Four cartons are clamped at once by a moving jaw under a gripper's deck, and this beam is its backbone. Depths are from the deck's underside, distances along the beam from its middle, in mm.

- Two guide carriages, 48 wide, at ±260: their faces are at depth 40, each with four M6 threads, 8 deep, on a 35 square.
- Two cylinder couplers with M10 threads push on the rear face at ±385, depth 68, with up to 1,178 N each.
- Eight 20 mm stems hang from depth 103 at ±27, ±187, ±241 and ±401, held by M8 screws from below. Each pair passes 589 N to a carton.
- Screw heads hang 12 below the deck within ±157; the beam travels 90 across them.

The middle may lag the ends by 0.5 mm. Keep it light, as it counts as payload. 800 a year.

The cylinders push near the ends and the cartons resist all along, so the beam bends most in the middle, with about 200 N m. A solid 50 × 100 mm bar of 6061-T6 bends about 0.2 mm there, stays below 10 MPa even beside the carriages' screw holes, and weighs a third of a steel one.

It is sawn to 860 mm and runs 3 mm under the deck. Two channels, 49 mm wide and 37 mm deep, let the carriages into it, which saves that much height. Long M6 screws reach them through the remaining 63 mm. A relief 320 mm long and 12 mm deep in the top passes the deck's screw heads with 3 mm to spare.

The M10 screws' heads are sunk 11 mm into the front face, so nothing stands out towards the cartons. Eight M8 threads, 23 mm deep, take the stems.

The part in FreeCAD (millimetres):

```python
"""Jaw beam. It lies along Z, with its middle at the origin. Y points down, with the deck's underside at y = -53, and the front face is at -X."""

import FreeCAD as App
import Part
from FreeCAD import Vector

GRIP_TOP = -188
GRIP_T = 12
GRIP_HALF = 430
GRIP_UNDER = GRIP_TOP - GRIP_T
CROSS_BEAM_Y = 150
CARTON_PITCH = 214
JAW_BEAM = (50, 100)
JAW_BEAM_GAP = 3
JAW_RELIEF = (2 * CROSS_BEAM_Y + 20, 12)  # across its top, to pass the screw heads
STEM_PITCH = 160
RAIL_Y = 260
RAIL_H = 40
CARRIAGE_W = 48
CARRIAGE_HOLES = (35, 35)
CYLINDER_AT = (157, 385, -268)
PITCH = {3: 0.5, 4: 0.7, 5: 0.8, 6: 1, 8: 1.25, 10: 1.5, 12: 1.75, 16: 2, 20: 2.5, 24: 3}
CLEAR = {3: 3.4, 4: 4.5, 5: 5.5, 6: 6.6, 8: 9, 10: 11, 12: 13.5, 16: 17.5, 20: 22, 24: 30}
X = Vector(1, 0, 0)
Y = Vector(0, 1, 0)
SIDES = (1, -1)


def channel(z, width, depth):
    """A straight slot across the top of the beam, open at both ends."""
    return Part.makeBox(JAW_BEAM[0] + 2, depth + 1, width, Vector(-JAW_BEAM[0] / 2 - 1, -JAW_BEAM[1] / 2 - 1, z - width / 2))


def drilled(at, way, d, depth):
    """A round hole with a flat floor; way points out of the metal."""
    return Part.makeCylinder(d / 2, depth + 1, at + way, way * -1)


def tapped(at, way, size, thread):
    pitch = PITCH[size]
    d = round(size - pitch, 1)
    depth = thread + 2 * pitch
    tip = Part.makeCone(d / 2, 0, 0.6 * d / 2, at - way * depth, way * -1)
    return drilled(at, way, size, thread).multiFuse([drilled(at, way, d, depth), tip]).removeSplitter()


def square(pitch, across=None):
    return [(u * pitch / 2, v * (across or pitch) / 2) for u in SIDES for v in SIDES]


CARTON_Y = [CARTON_PITCH * (k - 1.5) for k in range(4)]
STEM_Y = [y + s * STEM_PITCH / 2 for y in CARTON_Y for s in (-1, 1)]
JAW_MID_Z, JAW_UNDER = (GRIP_UNDER - JAW_BEAM_GAP - JAW_BEAM[1] * k for k in (0.5, 1))

bar = Part.makeBox(JAW_BEAM[0], JAW_BEAM[1], 2 * GRIP_HALF, Vector(-JAW_BEAM[0] / 2, -JAW_BEAM[1] / 2, -GRIP_HALF))
bar = bar.makeFillet(2, [e for e in bar.Edges if e.BoundBox.ZLength > GRIP_HALF])

cuts = [channel(s * RAIL_Y, CARRIAGE_W + 1, RAIL_H - JAW_BEAM_GAP) for s in SIDES]  # the carriages are let into it
cuts.append(channel(0, *JAW_RELIEF))
for s in SIDES:
    for u, v in square(*CARRIAGE_HOLES):
        cuts.append(drilled(Vector(u, JAW_BEAM[1] / 2, s * RAIL_Y + v), Y, CLEAR[6], GRIP_UNDER - RAIL_H - JAW_UNDER + 1))
for y in STEM_Y:
    cuts.append(tapped(Vector(0, JAW_BEAM[1] / 2, y), Y, 8, 23))
for s in SIDES:
    at = Vector(-JAW_BEAM[0] / 2, JAW_MID_Z - CYLINDER_AT[2], s * CYLINDER_AT[1])
    cuts.append(drilled(at, X * -1, 18, 11))
    cuts.append(drilled(at, X * -1, CLEAR[10], JAW_BEAM[0] + 1))

result = bar
for cut in cuts:
    result = result.cut(cut)
result = result.removeSplitter()
Part.show(result)
```
